Three sliding vanes, each 42 mm high, 4.9 thick and 89.8 long, are carried round at 1,440 rpm by the rotor of an oil-sealed vacuum pump, and oil needs room beneath them. Along its axis from mid-length, the end covers' faces lie at z = ±45, and the 110 mm bore is 9 mm off centre, which leaves 46 mm of radius where the rotor must seal against it; gas pushes it sideways with up to 1.3 kN. Needle bearings centred at z = ±61 run on hardened rings, 25 × 30 × 38.5 mm, that sit against the rotor's ends; a 24 mm coupling hub brings 7.3 N·m at the end z = −119 through an 8 × 7 × 20 mm key centred at −107, and a fan with a 14 mm long boss, a 16 mm bore and a flat 6.5 mm off axis starts at z = 124 under an M6 screw. We build 1,500 pumps a year.

The rotor must nearly touch its bore without rubbing, so body and shaft are one piece of C45 bar, turned, slotted and ground. At 91.92 mm across it leaves 0.04 mm at the sealing line. At 89.9 mm long it leaves 0.05 mm for oil at each end.

The slots pass 18 mm beside the axis. A radial slot would put the foot of a 42 mm vane 46 − 42 = 4 mm from the axis and cut the shaft away. These keep 15.5 mm of steel between axis and slot, with over 6 mm of oil room under a vane. They are 5 mm wide and open at both ends, so a saw can run through.

The shaft is 25 mm under the rings. At the rotor's face it sees 660 N × 16 mm = 10.6 N·m, or 7 MPa. The rings bring the hard running surface. Beyond them the shaft drops to 23.98 mm, so they slide on freely. The fan's seat is 13.9 mm long, 0.1 mm less than its boss, so the screw's washer nips the fan.

The model, in CadQuery:

```python
"""Rotor."""

import cadquery as cq

M6 = (6, 1)
LEAD_IN = 1.5
STAGE_Y = 158
STAGE_L = 90
BORE = 110
OFFSET = 9
ROTOR_D, ROTOR_L = BORE - 2 * (OFFSET + 0.04), STAGE_L - 0.1
VANE_ANGLES, VANE_SLOT, SLOT_OFF, SLOT_ROOT = (90, 210, 330), 5, 18, -6  # the slots pass beside the shaft, and leave the oil over 6 of room under a vane
SLEEVE = (25, 30, 38.5)
SHAFT_D = 24
KEY_W = 8
KEY_H = 7
KEY_L = 20
KEY_FLOOR = 8
MOTOR_Y = 345
MOTOR_SHAFT_L = 50
COUPLING_L = 26
JAW_GAP = 14
HUB_DEPTH = 24
SHAFT_GAP = JAW_GAP + 2 * (COUPLING_L - HUB_DEPTH)
DRIVE_END, SLEEVE_END = STAGE_Y - MOTOR_Y + MOTOR_SHAFT_L + SHAFT_GAP, ROTOR_L / 2 + SLEEVE[2]
KEY_Z, SLEEVE_SEAT, SHAFT_END_D = DRIVE_END + HUB_DEPTH / 2, SLEEVE[0] + 0.01, SHAFT_D - 0.02  # k5 under the inner rings
FAN_Z = 124
FAN_BOSS_L = 14
FAN_BORE, FAN_FLAT, FAN_PLAY = 16, 6.5, 0.2
FAN_END = FAN_Z + FAN_BOSS_L - 0.1  # the washer nips the boss, then seats on the shaft
FAN_TAP_DEPTH = 14
END_CHAMFER = 0.5

rotor_r, seat_r, shaft_r = ROTOR_D / 2, SLEEVE_SEAT / 2, SHAFT_END_D / 2
fan_r = (FAN_BORE - FAN_PLAY) / 2

# rotor and shaft, turned in one piece
result = (
    cq.Workplane("XZ")
    .polyline([
        (0, DRIVE_END),
        (shaft_r - END_CHAMFER, DRIVE_END),
        (shaft_r, DRIVE_END + END_CHAMFER),
        (shaft_r, -SLEEVE_END - LEAD_IN),
        (seat_r, -SLEEVE_END),
        (seat_r, -ROTOR_L / 2),
        (rotor_r, -ROTOR_L / 2),
        (rotor_r, ROTOR_L / 2),
        (seat_r, ROTOR_L / 2),
        (seat_r, SLEEVE_END),
        (shaft_r, SLEEVE_END + LEAD_IN),
        (shaft_r, FAN_Z),
        (fan_r, FAN_Z),
        (fan_r, FAN_END - END_CHAMFER),
        (fan_r - END_CHAMFER, FAN_END),
        (0, FAN_END),
    ])
    .close()
    .revolve(360, (0, 0), (0, 1))
)

# vane slots
slot = (
    cq.Workplane("XY")
    .box(ROTOR_D, VANE_SLOT, ROTOR_L, centered=(False, True, True))
    .translate((SLOT_ROOT, SLOT_OFF, 0))
)
for angle in VANE_ANGLES:
    result = result.cut(slot.rotate((0, 0, 0), (0, 0, 1), angle))

# flat for the fan
fan_flat = (
    cq.Workplane("XY")
    .box(FAN_BORE, 2 * FAN_BORE, 2 * FAN_BOSS_L, centered=(False, True, False))
    .translate((FAN_FLAT - FAN_PLAY / 2, 0, FAN_Z))
)
result = result.cut(fan_flat)

# keyway
key = (
    cq.Workplane("YZ", origin=(KEY_FLOOR, 0, KEY_Z))
    .slot2D(KEY_L, KEY_W, 90)
    .extrude(KEY_H)
)
result = result.cut(key)

# tapped hole for the fan's screw, with its tapping drill running on below
tap_d, tap_pitch = M6
result = (
    result
    .faces(">Z").workplane(origin=(0, 0, FAN_END))
    .hole(tap_d, FAN_TAP_DEPTH)
    .faces(">Z").workplane(origin=(0, 0, FAN_END))
    .hole(tap_d - tap_pitch, FAN_TAP_DEPTH + 2 * tap_pitch)
)
```
